Two parallel plates form the arm of a hold-down clamp, and this piece keeps them the right distance apart. An M8 spindle slides between them further out, so the gap must stay at 8.34 mm.

The plates are 2.66 mm thick. Each has a notch in its top edge, directly opposite the other. Taking the notch's mouth as datum, its floor lies 1.8 mm below. It is 2.9 mm wide at the mouth and widens to 3.5 just above the floor. The piece goes in from above and has to stay for good.

Each plate carries up to 1,250 N at the pad and is cranked 4.2 mm sideways near its root, so it tries to twist with about 5 Nm. When the clamp opens, the handle's plates sweep flat against the arm's outer faces, so nothing may stand proud there. Quantity: 100,000 a year.

Twisting plates need support over some depth, not just at a point. The spacer is therefore an upright piece of 2.66 mm strip, 8.34 mm wide, that reaches 10.8 mm down from the notch's mouth. Its straight edges stand against both plates below the notches.

At the top, an ear on each side lies in the plate's notch. Staking it from above spreads it from the strip's 2.66 mm until it fills the notch, 2.9 mm wide at the mouth and 3.5 just above the floor, and this dovetail keeps the spacer from lifting out. To have the metal for that, the blank's ears must stand about 0.4 mm above the mouth before staking. The dovetail doesn't tie the plates together, as its section is the same all along the ear: the handle's plates, riveted together outside the arm's, keep those from parting. The ears reach 2.4 mm into the 2.66 mm plates, so they end 0.26 mm below the faces that the handle sweeps.

S355 is strong enough and soft enough to stake without cracking. The piece is a flat blank with no bends, stamped and nickel plated.

CAD program (CadQuery, mm):

```python
"""Arm spacer. Its ears are staked down into the arm's dovetails, and end under the arm's faces.

Drawn as staked. The notch's mouth is at Z = 27.8.
"""

import cadquery as cq

SHEET = 2.66
NOTCH_W = 2.9
ARM_Y = 5.5
SPACER_EAR_Z = 26
SPACER_TOP = 27.8
SPACER_EAR_L = 2.4
SPACER_BOTTOM, DOVETAIL = 17, 0.4

ARM_IN = ARM_Y - SHEET / 2


def notch(x, top, floor, flare=0):
    """Corners of a notch for a cross piece, in a top edge that runs toward -X."""
    a, b = x + NOTCH_W / 2, x - NOTCH_W / 2
    return [(a, top), (a + flare, floor), (b - flare, floor), (b, top)]


ear = (
    cq.Workplane("XZ", origin=(0, -ARM_IN, 0))
    .polyline(notch(0, SPACER_TOP, SPACER_EAR_Z, DOVETAIL))
    .close()
    .extrude(SPACER_EAR_L)
    .edges("|Y and <Z")
    .fillet(DOVETAIL)
)

spacer = (
    cq.Workplane("XY", origin=(0, 0, SPACER_BOTTOM))
    .box(SHEET, 2 * ARM_IN, SPACER_TOP - SPACER_BOTTOM, centered=(True, True, False))
    .edges("|X and <Z")
    .fillet(1.2)
    .union(ear)
    .union(ear.mirror("XZ"))
)

result = spacer
```
